- Holds a belt pulley still inside a vacuum robot's arm, while a hollow shaft turns round it. Its lower end is clamped in air.
- Depths are from the pulley's seat, downward.
- Pulley: 20 mm bore, six holes for M4 on 40 mm, and a slot for a 4 mm dowel on that circle, midway between two holes and, seen from above, 60° clockwise of the clamp's strap. The arm's plate round the seat has a 56 mm hole; the hollow shaft ends at 8.
- Bearings: 25 x 37 x 7 at 14 to 21, 20 x 37 x 9 at 121 to 130.
- Magnetic-fluid seal: at 78 to 111, with 22.14 mm bores and a 0.07 mm gap. It needs a magnetic surface, and slides on from below.
- Below the lower bearing: a 120 N spring, a collar, and an M20 x 1 lock nut at 152 to 162.
- A 21 mm bore spins round the shaft at 2,000 rpm, from 192 to 252.
- Clamp: an 18 mm half-round seat at 260 to 280, and a flat strap 5 mm from the axis.
- Peak torque 68 N m. The top sees 1e-6 mbar, etch gas and 80 °C.
- 150 a year.

The shaft must resist 68 N m without turning, and still be thin enough for the 21 mm spinning bore.

- **Tail, 17.97 mm across.** It leaves 1.5 mm a side in that bore. The flat for the strap stops it from turning and restores its angle. A 14 mm round fits inside the flatted end; alone it would see 16 × 68,000/(π × 14³) = 126 MPa, far below what hardened 17-4PH bears.
- **Diameters grow upward: 18, 20, 22, 24, 25 mm.** Seal and lower bearing slide on from below, and the upper bearing passes the 22 mm seal land without touching it.
- **17-4PH.** It is magnetic, so it closes the seal's circuit, and it resists etch gas.
- **Head, 50 mm across and 6 mm thick.** It takes the pulley's six M4 screws and dowel, and clears the arm's plate by 3 mm a side.
- **Preload.** Air lifts the shaft with π/4 × 22² × 0.1 = 38 N, which the 120 N spring outweighs.

Turned with grinding stock, hardened, then ground on seats, land and flat. A run-out groove at the upper bearing's shoulder makes room for the wheel.

The part in CadQuery (millimetres):

```python
"""Inner shaft. Its lower end stands on z = 0, and the pulley's seat lies at z = 279.
The heights in the constants are the robot's, in which that lower end lies at 259."""

import math
import cadquery as cq

FIT = 0.03
LEAD = 0.5  # lead-in chamfer
EDGE = 0.4
DOWEL = 4
PRESS = 0.02  # off a reamed hole that grips a dowel
RUN_OUT_W, RUN_OUT_DEPTH = 1.5, 0.3  # for the grinding wheel, where a bearing's seat meets its shoulder
B6904_BORE, B6904_WIDTH = 20, 9
B6805_BORE, B6805_WIDTH, B6805_SHOULDER = 25, 7, 28.5  # shoulder bears on the inner ring
SHAFT_BEARING_Z = 517
LOWER_SHAFT_BEARING_Z = 408
INNER_SEAL_LAND, INNER_SEAL_TOP = 22, 460  # the air holds it up against a lip of its housing; no bearing load passes through it
SHORT_SPACER_Z = LOWER_SHAFT_BEARING_Z + B6904_WIDTH
INNER_WAVE_HEIGHT = 2  # a nested wave spring preloads the two bearings; the lower inner ring slides on its seat
INNER_JOURNAL = B6904_BORE - 0.01
INNER_NUT_D, INNER_NUT_PITCH, INNER_NUT_WIDTH = 20, 1, 10
INNER_COLLAR_H = 20
INNER_NUT_Z = LOWER_SHAFT_BEARING_Z - INNER_WAVE_HEIGHT - INNER_COLLAR_H
PILOT_H = 3
INNER_SHAFT_Z, TAIL_D, INNER_BODY_D, INNER_HEAD_D, INNER_HEAD_T, INNER_HEAD_PCD, SHOULDER_BORE = 259, 18, 24, 50, 6, 40, 20
INNER_THREAD = [z - INNER_SHAFT_Z for z in (INNER_NUT_Z - INNER_NUT_WIDTH - INNER_NUT_PITCH, INNER_NUT_Z + INNER_NUT_PITCH)]  # the nut is locked 1.4 turns after it meets the spring
SEAT_OVER = 2  # a seat or a land runs so far past what it carries
INNER_FLAT_L = 20
INNER_FLAT_Y = 5
SHOULDER_PULLEY_Z = 538


def polar(r, angle, x=0):
    return x + r * math.cos(math.radians(angle)), r * math.sin(math.radians(angle))


def circle_of(pcd, count, start=0, x=0):
    return [polar(pcd / 2, start + 360 * k / count, x) for k in range(count)]


SHOULDER_HOLES, SHOULDER_DOWEL = circle_of(INNER_HEAD_PCD, 6), [polar(INNER_HEAD_PCD / 2, 30)]


def level(z):
    return z - INNER_SHAFT_Z


relief, journal, (start, end) = INNER_NUT_D - 1.5 * INNER_NUT_PITCH, INNER_JOURNAL, INNER_THREAD
land, land_end, body_end = level(SHORT_SPACER_Z) + SEAT_OVER, level(INNER_SEAL_TOP) + SEAT_OVER, level(SHAFT_BEARING_Z) - SEAT_OVER
shoulder, seat, pilot = level(SHAFT_BEARING_Z + B6805_WIDTH), level(SHOULDER_PULLEY_Z), SHOULDER_BORE - FIT
tail = TAIL_D - FIT
journal_start = end + 2 * INNER_NUT_PITCH
groove = B6805_BORE - 2 * RUN_OUT_DEPTH

# The half section, from corners (diameter, z)
corners = [
    (0, 0),
    (tail - 2, 0),
    (tail, 1),
    (tail, start),
    (INNER_NUT_D, start + 1),
    (INNER_NUT_D, end),
    (relief, end),
    (relief, journal_start),
    (journal - 2 * LEAD, journal_start),
    (journal, journal_start + LEAD),
    (journal, land),
    (INNER_SEAL_LAND, land + SEAT_OVER),
    (INNER_SEAL_LAND, land_end),
    (INNER_BODY_D, land_end + SEAT_OVER),
    (INNER_BODY_D, body_end),
    (B6805_BORE, body_end + 1),
    (B6805_BORE, shoulder - RUN_OUT_W),
    (groove, shoulder - RUN_OUT_W),
    (groove, shoulder),
    (B6805_SHOULDER, shoulder),
    (B6805_SHOULDER, seat - INNER_HEAD_T),
    (INNER_HEAD_D - 2 * EDGE, seat - INNER_HEAD_T),
    (INNER_HEAD_D, seat - INNER_HEAD_T + EDGE),
    (INNER_HEAD_D, seat - EDGE),
    (INNER_HEAD_D - 2 * EDGE, seat),
    (pilot, seat),
    (pilot, seat + PILOT_H - LEAD),
    (pilot - 2 * LEAD, seat + PILOT_H),
    (0, seat + PILOT_H),
]
shaft = (
    cq.Workplane("XZ")
    .polyline([(d / 2, z) for d, z in corners])
    .close()
    .revolve(360, (0, 0, 0), (0, 1, 0))
)

# flat for the clamp's strap
flat = (
    cq.Workplane("XY")
    .box(TAIL_D, TAIL_D, 2 * INNER_FLAT_L, centered=(True, False, True))
    .translate((0, INNER_FLAT_Y, 0))
)
shaft = shaft.cut(flat)

head = cq.Workplane("XY", origin=(0, 0, seat))
shaft = shaft.cut(head.pushPoints(SHOULDER_HOLES).circle(4 / 2).extrude(-INNER_HEAD_T))
shaft = shaft.cut(head.pushPoints(SHOULDER_DOWEL).circle((DOWEL - PRESS) / 2).extrude(-INNER_HEAD_T))

result = shaft
```
